A robot gripper's finger rides on this piece, which slides dry on a hard-anodised 10 × 10 mm rail; 200 are made a year. Measured from the rail's axis and the inner face, a link pulls on an M3 pivot screw 7 mm outward and 9 to the side, its bush standing 10.15 mm behind the axis, while the finger's root sits 9.5 mm in front, with an M3 screw 7.5 mm outward and two 3 mm round keys, 11 long, 9 mm either side. The inner face must travel from 1.2 to at least 27 mm from the gripper's middle, where a post behind the rail begins at 43.5 mm; screw heads pass 8.5 mm behind the axis. The pads press 42 mm in front of the rail, with 15 N for a 50 N pull; if one finger alone is blocked, the pull reaches 210 N.

Link and pad act on opposite sides of the rail and both try to tilt the carriage, so guide length decides whether it slides or jams. The post limits the body to 13.5 mm, for an opening of 30. A collar, open at the back to pass the post, lengthens the guide to 22 mm. At a friction of 0.2 I estimate that 0.3 of the pull then gets through; at 0.4 it would jam.

Acetal runs dry on hard anodising, and milling gives a true 10.15 mm way, with drilled corners to clear the rail's edges.

The back face lies 8 mm behind the axis, clear of the passing screw heads, and steps out to 10.15 only at the pivot. That thread is 9.5 mm deep, against a blocked finger's 210 N, and a set screw from the side locks its screw. Two half-round grooves take the finger's keys, and a 4 mm hole holds the insert for its screw.

CAD program (FreeCAD, mm):

```python
"""Carriage. x runs forward, with the rail's axis at x = 130, z = 0; y runs outward from the inner face. It runs dry, at a friction of 0.2, and passes on 0.3 of the link's pull; it would jam at 0.4."""

import math
import FreeCAD as App
import Part
from FreeCAD import Vector

ROLL_FACE = 65
PITCH = {2: 0.4, 2.5: 0.45, 3: 0.5, 4: 0.7, 5: 0.8, 8: 0.75}  # coarse, but for M8
FIT = 0.2  # the pivot's lug reaches this far past the bush's flange
SMALL_D, SMALL_PROUD = 34, 2.25
BACK_T = 3
GRIP_SPACER_T = 5
FRONT_T = 3
GRIP_BACK = ROLL_FACE + BACK_T + GRIP_SPACER_T
FRONT_X = GRIP_BACK + SMALL_D
POST_L = 15
RAIL = 10
RAIL_X = FRONT_X + FRONT_T + POST_L + RAIL / 2
CRANK_X = FRONT_X + SMALL_PROUD
CRANK_H = 6.8
BUSH_L = 3.3
BUSH_FLANGE = 7
BUSH_FLANGE_T = 0.5
PIVOT_X = CRANK_X + CRANK_H
LUG_X = PIVOT_X + BUSH_L + BUSH_FLANGE_T
CARRIAGE_X0, CARRIAGE_X1, CARRIAGE_W, CARRIAGE_H = 122, 139.5, 13.5, 26
GUIDE_L, COLLAR_X, COLLAR_H, COLLAR_EDGE = 22, 127, 17, 1.5  # a collar lengthens its way on the rail; it is open behind, to pass the post
TUNNEL, RELIEF_D, RELIEF_AT = RAIL + 0.15, 3.2, 4.3  # that way, with drilled corners
PIVOT_Y, PIVOT_Z, PIVOT_TAP = 7, 9, 9.5  # from the inner face and the rail; depth of its thread
LOCK_X = 125
FINGER_SCREW_Y = 7.5
FINGER_INSERT_D = 4
KEY_Z = 9
KEY_D = 3.4
KEY_DEEP = 11.4
X = Vector(1, 0, 0)
Y = Vector(0, 1, 0)


RELIEFS = [(sx * RELIEF_AT, sz * RELIEF_AT) for sx in (-1, 1) for sz in (-1, 1)]
KEYS = [(CARRIAGE_X1, s * KEY_Z) for s in (-1, 1)]


def carriage_outline():
    h, lug = CARRIAGE_H / 2, BUSH_FLANGE / 2 + FIT - PIVOT_Z
    root = lug + CARRIAGE_X0 - LUG_X
    r, c = 4.5, 0.5  # fillet at the lug's root, chamfer at the rear corners
    centre = Vector(CARRIAGE_X0 - r, 0, root + r * math.tan(math.pi / 8))
    start, middle, end = [centre + Vector(r * math.cos(a), 0, -r * math.sin(a)) for a in (0, math.pi / 8, math.pi / 4)]
    lines = Part.makePolygon([
        end,
        Vector(LUG_X, 0, lug),
        Vector(LUG_X, 0, -h + c),
        Vector(LUG_X + c, 0, -h),
        Vector(CARRIAGE_X1, 0, -h),
        Vector(CARRIAGE_X1, 0, h),
        Vector(CARRIAGE_X0 + c, 0, h),
        Vector(CARRIAGE_X0, 0, h - c),
        start,
    ])
    arc = Part.Arc(start, middle, end).toShape()
    return Part.Face(Part.Wire(lines.Edges + [arc]))


def collar_outline():
    h = COLLAR_H / 2
    points = [
        (COLLAR_X, -h),
        (CARRIAGE_X1 - COLLAR_EDGE, -h),
        (CARRIAGE_X1, -h + COLLAR_EDGE),
        (CARRIAGE_X1, h - COLLAR_EDGE),
        (CARRIAGE_X1 - COLLAR_EDGE, h),
        (COLLAR_X, h),
        (COLLAR_X, -h),
    ]
    return Part.Face(Part.makePolygon([Vector(x, CARRIAGE_W, z) for x, z in points]))


carriage = carriage_outline().extrude(Y * CARRIAGE_W)
collar = collar_outline().extrude(Y * (GUIDE_L - CARRIAGE_W))
carriage = carriage.fuse(collar).removeSplitter()

tunnel = Part.makeBox(TUNNEL, GUIDE_L, TUNNEL, Vector(RAIL_X - TUNNEL / 2, 0, -TUNNEL / 2))
reliefs = [Part.makeCylinder(RELIEF_D / 2, GUIDE_L, Vector(RAIL_X + x, 0, z), Y) for x, z in RELIEFS]
carriage = carriage.cut(tunnel.multiFuse(reliefs).removeSplitter())

# grooves for the finger's keys
for x, z in KEYS:
    carriage = carriage.cut(Part.makeCylinder(KEY_D / 2, KEY_DEEP, Vector(x, 0, z), Y))

pivot = Vector(LUG_X, PIVOT_Y, -PIVOT_Z)
carriage = carriage.cut(Part.makeCylinder(3 / 2, PIVOT_TAP, pivot, X))
carriage = carriage.cut(Part.makeCylinder((3 - PITCH[3]) / 2, PIVOT_TAP + 1, pivot, X))
carriage = carriage.cut(Part.makeCylinder(3 / 2, CARRIAGE_W - PIVOT_Y, Vector(LOCK_X, PIVOT_Y, -PIVOT_Z), Y))
carriage = carriage.cut(Part.makeCylinder(FINGER_INSERT_D / 2, CARRIAGE_X1 - LUG_X, Vector(LUG_X, FINGER_SCREW_Y, 0), X))

result = carriage.removeSplitter()
Part.show(result)
```
